The electronics box of a turntable lies in the narrow space under the disc and must come out for service like a drawer, without anyone reaching behind it. Design the carrier beneath it.

Datum is the centre of the box's floor, x across, y inward. The box measures 220 × 320 mm, weighs about 2.5 kg and has its plug panel at y = -160. Its floor has 4.5 mm holes for M4 at (25, 145), (-95, 145), (-95, -70) and (-10, -115); nuts go on from inside. The plywood base has M8 threads at (-52, -192) and (76, -192), reachable once the plugs are off.

Castors limit the width to x = ±135. The space runs from y = -228 to 195. Height is scarce. The carrier must make electrical contact with the box. Hands will hold it. 25 a year.

The base supports the carrier over its whole area, so it needs no stiffness of its own and can stay thin. A 1.5 mm aluminium sheet, flat under the box, costs the least height.

It is as wide as the box, 220 mm, which passes the castors with 25 mm on each side. In length it follows the box and adds a 50 mm tongue in front of the panel. Both M8 bolts go through 9 mm holes in that tongue, so everything that must be undone is at the front. The tongue alone would give no grip: it lies flat on the base, with 18 mm of wood in front of its edge, so no finger gets under it. Its front edge therefore has a tab between the bolts, 80 mm wide and folded up to 15 mm above the wood, and fingers hook behind that. The plugs are 15 mm thick and have their axes 28.5 mm above the wood, so they clear the tab by 28.5 - 7.5 - 15 = 6 mm. The bend starts 1 mm in front of the tongue's edge, which saves relief cuts. That puts the tab's face at y = -214, 14 mm inside the space.

Four 4 mm holes take self-clinching M4 studs, pressed in from below so that the underside slides flat on the wood. The box drops over them.

The outline and holes are laser-cut. Corners have a 6 mm radius, and the outer edge is chamfered 0.3 mm on both faces, because people pull on it. Then the tab is folded to an inner radius of 1.5 mm, which sheet of 5052-H32 takes without cracking. The sheet stays bare: paint or anodising would insulate it from the box.

The model, in FreeCAD:

```python
"""Box sled. Carries the turntable's box. With its plugs undone and the two bolts in its tongue out, it is drawn out by its tab between two castors. Its underside is z = 0, so the box's floor rests at z = 1.5."""

import math

import FreeCAD as App
import Part
from FreeCAD import Vector

CLEAR = {3: 3.4, 4: 4.5, 5: 5.5, 6: 6.6, 8: 9}
SHEET_CHAMFER = 0.3
BOX_T = 1.5
STUD_D = 4
TAB_X, TAB_W, TAB_H = 12, 80, 15  # middle, halfway between the bolts; width; height above the wood
TAB_BEND, TAB_ROOT = 1.5, 1  # inner radius; flat between the tongue's edge and the bend
SLED_TONGUE, SLED_BOLTS = 50, [(-52, -192), (76, -192)]
TABLE_BOX = dict(
    size=(220, 320, 62),
    screws=[(25, 145), (-95, 145), (-95, -70), (-10, -115)],
)


def sled_plate():
    width, length, _ = TABLE_BOX["size"]
    plate = Part.makeBox(width, length + SLED_TONGUE, BOX_T, Vector(-width / 2, -length / 2 - SLED_TONGUE, 0))
    corners = [e for e in plate.Edges if abs(e.CenterOfMass.z - BOX_T / 2) < 0.01]
    plate = plate.makeFillet(6, corners)
    rims = [e for e in plate.Edges if abs(e.CenterOfMass.z - BOX_T / 2) > 0.01]
    return plate.makeChamfer(SHEET_CHAMFER, rims)


def pull_tab():
    """Stands in front of the tongue, for fingers to hook behind. It starts a little inside the tongue, to join it."""
    edge = -TABLE_BOX["size"][1] / 2 - SLED_TONGUE
    inside = edge - TAB_ROOT - TAB_BEND
    outside = inside - BOX_T
    bend_y, bend_z = edge - TAB_ROOT, BOX_T + TAB_BEND  # centre of the bend

    def point(y, z):
        return Vector(TAB_X - TAB_W / 2, y, z)

    def bend_middle(radius):
        return point(bend_y - radius * math.sqrt(0.5), bend_z - radius * math.sqrt(0.5))

    section = [
        Part.LineSegment(point(edge + TAB_ROOT, 0), point(edge + TAB_ROOT, BOX_T)),
        Part.LineSegment(point(edge + TAB_ROOT, BOX_T), point(bend_y, BOX_T)),
        Part.Arc(point(bend_y, BOX_T), bend_middle(TAB_BEND), point(inside, bend_z)),
        Part.LineSegment(point(inside, bend_z), point(inside, TAB_H)),
        Part.LineSegment(point(inside, TAB_H), point(outside, TAB_H)),
        Part.LineSegment(point(outside, TAB_H), point(outside, bend_z)),
        Part.Arc(point(outside, bend_z), bend_middle(TAB_BEND + BOX_T), point(bend_y, 0)),
        Part.LineSegment(point(bend_y, 0), point(edge + TAB_ROOT, 0)),
    ]
    tab = Part.Face(Part.Wire([s.toShape() for s in section])).extrude(Vector(TAB_W, 0, 0))

    top = [e for e in tab.Edges if e.CenterOfMass.z > TAB_H - 0.01]
    tab = tab.makeFillet(6, [e for e in top if abs(e.CenterOfMass.x - TAB_X) > 1])
    top = [e for e in tab.Edges if e.CenterOfMass.z > TAB_H - 0.01]
    return tab.makeChamfer(SHEET_CHAMFER, [e for e in top if abs(e.CenterOfMass.x - TAB_X) < 1])  # runs on round the corners and down the sides


sled = sled_plate().fuse(pull_tab()).removeSplitter()
for d, points in ((STUD_D, TABLE_BOX["screws"]), (CLEAR[8], SLED_BOLTS)):
    for x, y in points:
        sled = sled.cut(Part.makeCylinder(d / 2, BOX_T + 2, Vector(x, y, -1)))

result = sled
Part.show(result)
```
